A hollow motor is bolted to a machine by its flat mounting face. A cavity with angle sensors opens in that face and has to be closed. Datums are the motor's axis and the mounting plane.

- The seat is a flat iron floor 2.5 mm below the mounting plane, in a round recess 110.6 mm across. Nothing may stand above the plane.
- The cavity is 92 mm across. On the cable side a shelf for a circuit board widens it to 54.5 mm radius. From the shelf a wire channel, 16 mm wide at its mouth, runs out past the cover's edge; a separate 2 mm plate closes it and leaves a gap of 0.3 mm to the cover.
- The iron can be tapped on the diagonals, between 48 and 52 mm from the axis.
- A hollow shaft 47 mm across turns in the middle at up to 240 rpm and ends 0.5 mm below the plane.
- Dirt is to be kept out to IP20, without rubbing.
- The cover comes off for service.
- It works indoors, with some oil film. 2,000 a year.

The cover carries no load; it has to be flat, thin and removable. Laser-cut DC01 sheet, zinc plated, does that without a press tool.

It is 2 mm thick, so its face stays 0.5 mm below the mounting plane. At 110 mm across it fits the recess with 0.3 mm all round and still laps the board's shelf by 0.5 mm, save at the wire channel's mouth, where the separate plate takes over.

The shaft hole is 48 mm, which leaves a running gap of 0.5 mm round the 47 mm shaft. That keeps out coarse dirt and adds no friction.

Four M3 screws stand on a 70 mm square, 49.5 mm from the axis. Their holes are 3.4 mm, countersunk to 6 mm. The heads, up to 6.3 mm across at their theoretical sharp edge, stand at most 0.15 mm proud of the sheet, still 0.35 mm below the mounting plane. Their cones centre the cover, so the running gap stays even. The countersink is 1.3 mm deep and leaves 0.7 mm of straight hole.

CAD program (FreeCAD, mm):

```python
"""Bottom cover. z = 0 is its inner face, on the seat 2.5 below the mounting plane; +z points out of the motor."""

import FreeCAD as App
import Part
from FreeCAD import Vector

CLEARANCE = {2.5: 2.9, 3: 3.4, 4: 4.5}  # ISO 273 medium
SHEET = 2
COVER_D, COVER_HOLE, COVER_SQUARE = 110, 48, 70
COUNTERSINK = 6


def square(side):
    return [(x * side / 2, y * side / 2) for x, y in ((1, 1), (-1, 1), (-1, -1), (1, -1))]


cover = Part.makeCylinder(COVER_D / 2, SHEET)
cover = cover.cut(Part.makeCylinder(COVER_HOLE / 2, SHEET))

hole_r = CLEARANCE[3] / 2
sink_r = COUNTERSINK / 2
sink_depth = sink_r - hole_r  # 90 degree countersink
for x, y in square(COVER_SQUARE):
    cover = cover.cut(Part.makeCylinder(hole_r, SHEET, Vector(x, y, 0)))
    cover = cover.cut(Part.makeCone(hole_r, sink_r, sink_depth, Vector(x, y, SHEET - sink_depth)))

result = cover
Part.show(result)
```
